This block joins a valve's air side to its solenoid and holds the pilot seat; air at 10 bar, hosed down, 3,000 a year. Datum: coil axis in the face toward the coil; y into the block, z up. The piston cover's joint is at x=-17.

- Core tube: M14 x 1, 7 mm long, under a 19.05 mm hexagon; O-ring 14 x 1.5.
- Seat insert: shank 4 x 3.5 mm, flange 5.5 mm; its crest, 1.5 mm above the flange's underside, belongs at y=10. Supply comes from below it.
- Piston cover, at (y,z): supply (19,-10.5); return from the room round the seat (9.5,0); M4 threads, 10 deep, at (12.5,±9.5); 4 mm pins, standing out 4.5, at (6,12) and (19,-4).
- Coil housing: 2 mm away, with holes 6.3 x 4 mm at (x,z)=(-12,-10.5) and (12,10.5). It brings 25 N m about y, which the tube must not carry.

Most of this part is air routing, so I start from the seat. Its flange rests on a floor at y = 11.5, which puts the crest at 10. Below it a 3.8 mm well reaches to 20.5 and meets the supply. That comes in from the joint at z = -10.5 and turns up through a drilling from the underside, whose mouth needs a ball plug. The return leaves at y = 9.5, in plain bore just beyond the 8.5 mm of M14 thread.

I mill the block, 34 x 23 x 32 mm, from aluminium flat bar and anodise it. The long 1.85 mm passages are drilled in a jig.

Pockets 7.5 mm deep, open to top and bottom, take M4 x 35 screws: 26.5 mm lie under the head and 8.5 mm in the thread.

Two reamed holes, 6.5 mm deep, hold 6 mm dowels that reach into the housing. They are 31.9 mm apart, so 25 N m puts 780 N on each and spares the tube.

The model, in FreeCAD:

```python
"""Pilot cover."""

import FreeCAD as App
import Part
from FreeCAD import Vector

M4_CLEAR = 4.5
PILOT_SCREW_Y = -18.5
PILOT_SCREW_Z = 9.5
KEY_D = 4
KEY_ROOM = 5
GRIP = 0.03
SLIP = 0.03
PILOT_KEYS = [(-25, 12), (-12, -4)]
PASSAGE = 1.85
OVERRUN = 1.5
FEED_Y = -12
FEED_Z = -10.5
RETURN_Y = -21.5
CORD_SEAT = 1.2
CHAMFER = 0.5
PILOT_W, PILOT_L, PILOT_H, PILOT_Y = 34, 23, 32, -31
NOTCH_W, NOTCH_DEPTH = 8.5, 7.5
CAVITY_D, CAVITY_DEPTH, CAVITY_TAP, TUBE_SEAT = 13, 11.5, 8.5, 17.3
SEAT_SHANK = 4
SEAT_SHANK_L = 3.5
SEAT_WELL = 20.5
PIN_D = 6
PIN_DEPTH = 6.5
PINS = [(side * 12, side * 10.5) for side in (-1, 1)]  # x, z; two opposite dowels take the coil housing's torque off the core tube
M14 = 14

X, Y, Z = Vector(1, 0, 0), Vector(0, 1, 0), Vector(0, 0, 1)


def reamed(d, depth):
    """The steps of a blind reamed hole."""
    return (d, depth), (round(d) - 0.2, depth + 0.6)


screw_y, feed_y = PILOT_SCREW_Y - PILOT_Y, FEED_Y - PILOT_Y
left = -PILOT_W / 2
right = PILOT_W / 2
bottom = -PILOT_H / 2

cover = Part.makeBox(PILOT_W, PILOT_L, PILOT_H, Vector(left, 0, bottom))
cover = cover.makeChamfer(CHAMFER, cover.Edges)

for side in (1, -1):
    z = side * PILOT_SCREW_Z
    start = Vector(right, screw_y - NOTCH_W / 2, z)
    middle = Vector(right, screw_y, z - side * NOTCH_W / 2)
    end = Vector(right, screw_y + NOTCH_W / 2, z)
    out = Vector(0, 0, side * PILOT_H / 2)
    arc = Part.Arc(start, middle, end).toShape()
    sides = Part.makePolygon([end, end + out, start + out, start])
    notch = Part.Face(Part.Wire([arc] + sides.Edges))
    cover = cover.cut(notch.extrude(X * -NOTCH_DEPTH))
for side in (1, -1):
    cover = cover.cut(Part.makeCylinder(M4_CLEAR / 2, PILOT_W, Vector(left, screw_y, side * PILOT_SCREW_Z), X))

for d, depth in (TUBE_SEAT, CORD_SEAT), (M14, CAVITY_TAP), (CAVITY_D, CAVITY_DEPTH):
    cover = cover.cut(Part.makeCylinder(d / 2, depth, Vector(0, 0, 0), Y))
for d, depth in (SEAT_SHANK - GRIP, SEAT_SHANK_L + 0.5), (SEAT_SHANK - 0.2, SEAT_WELL - CAVITY_DEPTH):
    cover = cover.cut(Part.makeCylinder(d / 2, depth, Vector(0, CAVITY_DEPTH, 0), Y))
for d, depth in reamed(PIN_D - GRIP, PIN_DEPTH):
    for x, z in PINS:
        cover = cover.cut(Part.makeCylinder(d / 2, depth, Vector(x, 0, z), Y))
for d, depth in reamed(KEY_D + SLIP, KEY_ROOM):
    for y, z in PILOT_KEYS:
        cover = cover.cut(Part.makeCylinder(d / 2, depth, Vector(left, y - PILOT_Y, z), X))

for depth, start, direction in (
    (PILOT_H / 2, Vector(0, feed_y, bottom), Z),
    (PILOT_W / 2 + OVERRUN, Vector(left, feed_y, FEED_Z), X),
    ((PILOT_W - CAVITY_D) / 2 + OVERRUN, Vector(left, RETURN_Y - PILOT_Y, 0), X),
):
    cover = cover.cut(Part.makeCylinder(PASSAGE / 2, depth, start, direction))

result = cover.removeSplitter()
Part.show(result)
```
